Turning this nut by hand tightens the cable clamp at the rear of a plug. Distances run back from its front rim, which lies 0.4 mm behind the hood.

- Clamp: external thread 48 x 3 mm, 10 mm long, from 4.6 mm back. The nut draws it back a further 15 mm with about 450 N, without moving itself.
- Hood seat: takes the reaction 3.4 mm ahead of the rim, between diameters 48.6 and 53.3 mm.
- Hood tail: a tube, 53.3 mm inside and 58.8 mm outside, reaches 17.6 mm back. It carries an O-ring 57 x 2.5 mm at 7.6 mm, to be sealed.
- Cable seal: buttons into a floor 2.5 mm thick with a 40.6 mm hole; 49 mm recess, 2 mm deep, behind.
- Lock bar: 6 mm wide, at radius 32 to 34.4 mm, enters 3.2 mm; holds 5 Nm.
- A soft grip is moulded over it.
- Rain and mud; 40,000 a year.

The nut has to push, seal and turn by hand, so it is two tubes joined by a floor, moulded in PA6. The hood's tail runs between them.

The inner tube is the threaded boss. Its thread runs from 2 to 33 mm back, so the clamp's 10 mm stays engaged through all 15 mm of travel. Its nose stands 3.4 mm ahead of the rim and bears on the hood's seat over about 335 mm²: 450 N gives 1.3 MPa.

The outer tube has a 62.5 mm bore over the O-ring, which squeezes the cord by about a quarter, and widens toward the rim as a lead-in. The cable seal's hole and recess lie behind the boss.

Sixteen notches in the rim, 4 mm deep, give a lock position every 22.5°. At 5 Nm the bar presses on a notch's side with about 30 MPa, which needs testing in damp PA6.

An unscrewing core forms the thread, the only undercut. Six outer ribs key the grip.

The model, in CadQuery:

```python
"""Gland nut."""

import cadquery as cq

DRAFT = 0.6
FLANGE_Z = -74.5
FLANGE_T = 3.5
PADS = 6
HOOD_Z = FLANGE_Z - FLANGE_T
HOOD_L = 127
SEAT_R = 24.3
SEAT_Z = -121
SEAT_T = 3
TAIL_SHOULDER_R = 31
SLIDE_T = 2.4
BOLT_W = 6
SLIDE_TRAVEL = 4
GLAND_SLIDE_R = 32
NUT_Z = HOOD_Z - HOOD_L - 0.4
NUT_L = 37.5
NOTCHES = 16
NUT_BOND = [(36.3, 0), (35.7, -11.5), (34.4, -15), (34, -34.5), (31.5, -NUT_L)]
NUT_FLOOR, NUT_NOSE = 2.7 - NUT_L, HOOD_Z + SEAT_Z - SEAT_T - NUT_Z
NUT_BORE = [(30.3, NUT_FLOOR), (30.55, -9.5), (31.25, -9.3), (31.3, -5.3), (32.5, -2), (32.6, 0)]  # leads in over the O-ring
DRAW_R = 24
NUT_THREAD = (-2, -33)
BOSS_R = 26.4
ENTRY_R, ENTRY_T, RECESS_R = 20.3, 2.5, 24.5


def turned(*section):
    """A solid of revolution about z."""
    return cq.Workplane("XZ").polyline(section).close().revolve(360, (0, 0, 0), (0, 1, 0))


def ribs(count, r0, r1, width, z, depth):
    """Drafted radial ribs that hang from the level z."""
    return (
        cq.Workplane("XY", origin=(0, 0, z))
        .workplane(invert=True)
        .polarArray((r0 + r1) / 2, 0, 360, count)
        .rect(r1 - r0, width)
        .extrude(depth, taper=DRAFT)
    )


def make_gland_nut():
    """Its threaded boss draws the collet back and bears on the hood's seat, so the nut lies against the hood with any cable."""
    lip_back = NUT_THREAD[1] - ENTRY_T
    entry = [(RECESS_R, -NUT_L), (RECESS_R, lip_back), (ENTRY_R, lip_back), (ENTRY_R, NUT_THREAD[1])]
    boss = [(DRAW_R, NUT_THREAD[1]), (DRAW_R, NUT_THREAD[0]), (SEAT_R, NUT_NOSE), (BOSS_R, NUT_NOSE), (BOSS_R + 0.4, NUT_FLOOR)]
    nut = turned(*NUT_BOND, *entry, *boss, *NUT_BORE)
    # notches for the slide
    nut = nut.cut(ribs(NOTCHES, TAIL_SHOULDER_R, GLAND_SLIDE_R + SLIDE_T + 0.3, BOLT_W + 0.6, 0, SLIDE_TRAVEL))
    # ribs that key the grip
    return nut.union(ribs(PADS, 33.5, 35.3, 2, -12, 20))


result = make_gland_nut()
```
